A small float on a pool cleaner consists of two plastic cups, mouth to mouth. This piece joins them, and it should leave half of the lift if one cup leaks.

Datum: the float's axis and its middle plane.
- The cups' mouths lie 1 mm each side of the middle plane. They are 62 mm across outside and 58 mm inside, and narrow inside by 0.8 mm in radius over the next 20.5 mm.
- Each cup has a central tube, 11 mm outside at the mouth and slightly thicker further in. Its bore is open to the water, and a 3.8 mm axle passes through.
- The cups are ASA and will be cemented.
- Depth is 3 m, so one side may see 0.03 MPa more than the other.
- The float rolls along pool walls, so nothing may stand out beyond the cups.
- Sun and chlorine.
- 30,000 pieces a year.

Keeping half of the lift means a closed wall between the cups, sealed at the rim and round the tube. I mould it in ASA, like the cups, so that one solvent cement joins all.

The wall is a 2 mm disc that fills the gap between the mouths and ends flush at 62 mm. If one side floods at 3 m, a clamped plate of 27 mm free radius sees about 0.75 × 0.03 × (27 / 2)² = 4 MPa, and the joint round the tube supports it further.

Butt joints 2 mm wide would leave little length to seal. So each face carries two rings, 5 mm long and 1.5 mm thick. The outer one enters the cup's rim and leans with its taper; the inner one goes round the tube. Both leave 0.05 mm a side for cement.

A 7 mm hole in the middle lets the axle through freely. Both faces are alike, so the mould parts in the middle plane, without slides, and the piece fits either way round.

The model, in OpenSCAD:

```openscad
// Float bulkhead. The bulkhead that parts the cups into two sealed rooms; one lap enters each cup's rim, and one takes its tube.

$fn = 180;

CEMENT = 0.1;  // room for solvent cement
PIN_BARB = 0.5;
FLOAT_R = 31;
FLOAT_HALF = 23.5;
FLOAT_T = 2;
BAND_T = 2;
// the cemented laps
FLOAT_TAPER = 0.8;
FLOAT_LAP = 5;
FLOAT_LAP_T = 1.5;
AXLE_D = 4;
FLOAT_BORE_R = AXLE_D / 2 + PIN_BARB;
FLOAT_TUBE_R = FLOAT_BORE_R + FLOAT_T + 1;

// A solid of revolution about z through (radius, z) points.
module turned(points) {
    rotate_extrude()
        polygon(points);
}

face = BAND_T / 2;
top = BAND_T / 2 + FLOAT_LAP;
rim = FLOAT_R - FLOAT_T - CEMENT / 2;
tube = FLOAT_TUBE_R + CEMENT / 2;
lean = FLOAT_LAP * FLOAT_TAPER / (FLOAT_HALF - FLOAT_T - face);
half = [
    [FLOAT_BORE_R + 1, face],
    [tube, face],
    [tube + 0.1, top - 0.4],
    [tube + 0.4, top],
    [tube + FLOAT_LAP_T - 0.1, top],
    [tube + FLOAT_LAP_T, face],
    [rim - FLOAT_LAP_T - 0.1, face],
    [rim - FLOAT_LAP_T, top],
    [rim - lean - 0.3, top],
    [rim - lean, top - 0.4],
    [rim, face],
    [FLOAT_R, face]
];

turned(concat(half, [for (i = [len(half) - 1 : -1 : 0]) [half[i][0], -half[i][1]]]));
```
